Each side of a tracked dumper's rear frame needs a wall that carries a track drive; 400 a year. With x from the swivel axis and z from the ground, the sprocket axis is at (106.5, 26). The drive's cover has a boss of 11.2 mm there, and its 12 mm motor passes inward at (93, 29.6). Two M2 screws hold it, at (93.5, 21.8) and (97.3, 36.1). Its flat back is a disc of 13 mm radius with a nose toward the motor, 20.3 mm long, and needs full support. A rail laps the wall at x 67.5 to 77, z 30 to 42. Three parts are welded to its outer face: the outrigger of the track's beam at x 75 to 83, z 22.5 to 36, a lug for the rear guard at x 153 to 155.5, z 27.5 to 34.5, and the edge of a 1 mm plate, to which the deck's tail is screwed, at x 126.5 to 155.5, z 34.5 to 35.5. A lug for the deck's front screw is welded to its front edge at z 48 to 59. The deck lies at z 59, and the belly pan's underside runs from (77, 21.5) to (147.5, 25). A seat pivot 9 mm wide hangs to z 55.9 at x 110.5. A lamp lead in a 5 mm grommet drops in from above to (123, 56.5). The track pulls with up to 67 N, 15 mm outboard.

The drive sets the thickness. Its two screws need thread in the wall itself, and 2 mm gives five turns of M2. Stainless 304 takes the welds and the wet sand, and a laser cuts this outline with its large openings in one go; the two screw holes are drilled and tapped.

The wall runs from x 67.5 to 155.5 and up to the deck. Its lower edge follows the belly pan, but the drive's back reaches lower, so the outline bulges down to z 13 around the sprocket axis and supports the whole case.

The boss sits in an 11.4 mm hole, and the motor passes a 12.6 mm one. In the top edge, a notch 4 mm deep clears the seat pivot by 0.9 mm. A second notch, 5 mm wide with a round bottom, is open upward, so the lamp's lead can lift out together with the deck.

The model, in build123d:

```python
"""Side plate, drawn lying flat: X is the brief's x, Y is its z, and Z = 0 is the middle of the thickness."""

from math import acos, cos, radians, sin, tan
from build123d import *

SIDES = (-1, 1)
SHEET = 1
THICK = 2
M2 = 2
MODULE = 0.5
SPROCKET_AT = (106.5, 26)
FRAME_Z = (30, 42)
RAIL_X = (-11.5, 77)
TUB_X = (67.5, 155.5)
PAN_FLOOR = [(RAIL_X[1], 21.5), (147.5, 25)]
PINION_TEETH = 16
WHEEL_TEETH = 40
MOTOR_OFFSET = MODULE * (PINION_TEETH + WHEEL_TEETH) / 2
CASE_R = 13
CASE_NOSE = 20.3
CASE_TAPER = 17.5
CASE_SCREWS = [(11.5, side * 7.4) for side in SIDES]
CASE_TILT = 15
TRAVEL_MOTOR_D = 12
DECK_Z = 60
DECK_UNDER = DECK_Z - SHEET
LAMP_LEAD_AT = (123, 56.5)
GROMMET_HOLE = 5
SEAT_AT = (110.5, 36)


def polar(radius, angle, centre=(0, 0)):
    return centre[0] + radius * cos(radians(angle)), centre[1] + radius * sin(radians(angle))


def rounded(before, corner, after):
    """The corner itself, or start, middle and end of the arc that rounds it."""
    point = Vector(corner[:2])
    if len(corner) == 2:
        return [point]
    back, on = (Vector(before[:2]) - point).normalized(), (Vector(after[:2]) - point).normalized()
    half, radius = acos(back.dot(on)) / 2, corner[2]
    return [point + back * (radius / tan(half)), point + (back + on).normalized() * (radius / sin(half) - radius), point + on * (radius / tan(half))]


class Outline(BaseSketchObject):
    """A polygon through (u, v), or (u, v, radius) where the corner is rounded."""

    def __init__(self, points, mode=Mode.ADD):
        turning = sum(a[0] * b[1] - a[1] * b[0] for a, b in zip(points, [*points[1:], points[0]]))
        ring = list(points if turning > 0 else points[::-1])
        corners = [rounded(a, b, c) for a, b, c in zip(ring[-1:] + ring, ring, ring[1:] + ring[:1])]
        edges = []
        for corner, following in zip(corners, corners[1:] + corners[:1]):
            if len(corner) > 1:
                edges.append(Edge.make_three_point_arc(*corner))
            if (following[0] - corner[-1]).length > 1e-6:
                edges.append(Edge.make_line(corner[-1], following[0]))
        super().__init__(Face(Wire(edges)), mode=mode)


def case_outline():
    (u, v), nose = polar(CASE_R, 90 - CASE_TAPER), CASE_R / cos(radians(CASE_TAPER)) - CASE_NOSE * tan(radians(CASE_TAPER))
    with BuildSketch() as sketch:
        Outline([(u, -v), (CASE_NOSE, -nose, 4), (CASE_NOSE, nose, 4), (u, v)])
        Circle(CASE_R)
    return sketch.sketch_local


drive = Location(SPROCKET_AT, 180 - CASE_TILT)
with BuildPart() as plate:
    with BuildSketch():
        Outline([(TUB_X[0], DECK_UNDER), (TUB_X[0], FRAME_Z[0], 2), *[(*p, 2) for p in PAN_FLOOR], (TUB_X[1], FRAME_Z[0] - 2.5), (TUB_X[1], DECK_UNDER),
                 *[(SEAT_AT[0] + u, DECK_UNDER - v) for u, v in ((7, 0), (5, 4), (-5, 4), (-7, 0))]])
        with Locations(drive):
            add(case_outline())
            Circle(5.7, mode=Mode.SUBTRACT)
            with Locations((MOTOR_OFFSET, 0)):
                Circle(TRAVEL_MOTOR_D / 2 + 0.3, mode=Mode.SUBTRACT)
            with Locations(*CASE_SCREWS):
                Circle(M2 / 2, mode=Mode.SUBTRACT)
        with Locations((LAMP_LEAD_AT[0], DECK_UNDER)):  # the rear lamp's lead comes down into this notch with the platform
            SlotCenterToCenter(2 * (DECK_UNDER - LAMP_LEAD_AT[1]), GROMMET_HOLE, rotation=90, mode=Mode.SUBTRACT)
    extrude(amount=THICK / 2, both=True)

result = plate.part
```
